This piece joins an upright crate bracket to a slotted rail on a robot's deck. Take the middle of the bracket's lower end as datum, x outboard, y along the rail.

The bracket's end is 30 mm in x and 12 in y, with two M5 threads at x ±8. The rail is 34 wide and flat on top; its 8 mm slot runs along y with its middle at x −4, and takes M5 T-nuts. The bracket must be able to slide along the rail before it is tightened, and to come off with the crate rack in one piece.

Each foot carries about 30 N, acting 135 mm outboard, so 4 N m tips it outward; allow three times that for bumps. It lives in damp air and is washed. 80 a year.

Two sets of screws cross here: one up into the bracket, one down into the rail. A flat plate does both, laser-cut from 8 mm 6061, then drilled, countersunk and anodised black against the damp.

The bracket's M5 screws come from below and are countersunk, so that the plate lies flat on the rail. The heads take about 3 mm of thickness, which leaves 5 mm to grip.

The rail's bolts stand at y ±18, where their 8.5 mm heads clear the bracket by nearly 8 mm and a key reaches them from above. They sit at x −4, over the slot. When the rack tips outward, the foot bears on the rail's outer edge, some 15 mm from the bolts: 12 N m over 15 mm is 800 N, or 400 N a bolt, little for M5.

The outline of 40 x 56 mm covers all but 1 mm of the rail's width and leaves 10 mm beyond each bolt's axis.

CAD program (build123d, mm):

```python
"""Rack foot. z = 0 is its underside, which lies on the rail; the bracket's lower end stands on its top, at z = 8."""

from functools import cache
from build123d import *

FRAME_IN, SIDE_T = 178, 8  # from the robot's middle to the plate under the rail, and that plate's thickness; the rail stands over its middle
FRAME_MID = FRAME_IN + SIDE_T / 2
RAIL_W = 34
RACK_X = 186
FOOT_T, FOOT_L, FOOT_BOLT, FOOT_SCREW = 8, 56, 18, 8
CLEAR = {2: 2.4, 2.5: 2.9, 3: 3.4, 4: 4.5, 5: 5.5, 6: 6.6, 8: 9}
SUNK_HEAD = 2.24  # times the thread, ISO 10642
DOWN = (Align.CENTER, Align.CENTER, Align.MAX)
SIDES = (-1, 1)
FLIP = Rot(180, 0, 0)


def drilled(d, depth):
    Cylinder(d / 2, depth, align=DOWN, mode=Mode.SUBTRACT)


def countersunk(m, depth):
    drilled(CLEAR[m], depth)
    Cone(CLEAR[m] / 2, SUNK_HEAD * m / 2, (SUNK_HEAD * m - CLEAR[m]) / 2, align=DOWN, mode=Mode.SUBTRACT)


@cache
def make_rack_foot():
    with BuildPart() as foot:
        with BuildSketch():
            RectangleRounded(RAIL_W + 6, FOOT_L, 4)
        extrude(amount=FOOT_T)
        with Locations([(FRAME_MID - RACK_X, s * FOOT_BOLT, FOOT_T) for s in SIDES]):
            drilled(CLEAR[5], FOOT_T)
        with Locations([Pos(s * FOOT_SCREW, 0) * FLIP for s in SIDES]):
            countersunk(5, FOOT_T)
    return foot.part


result = make_rack_foot()
```
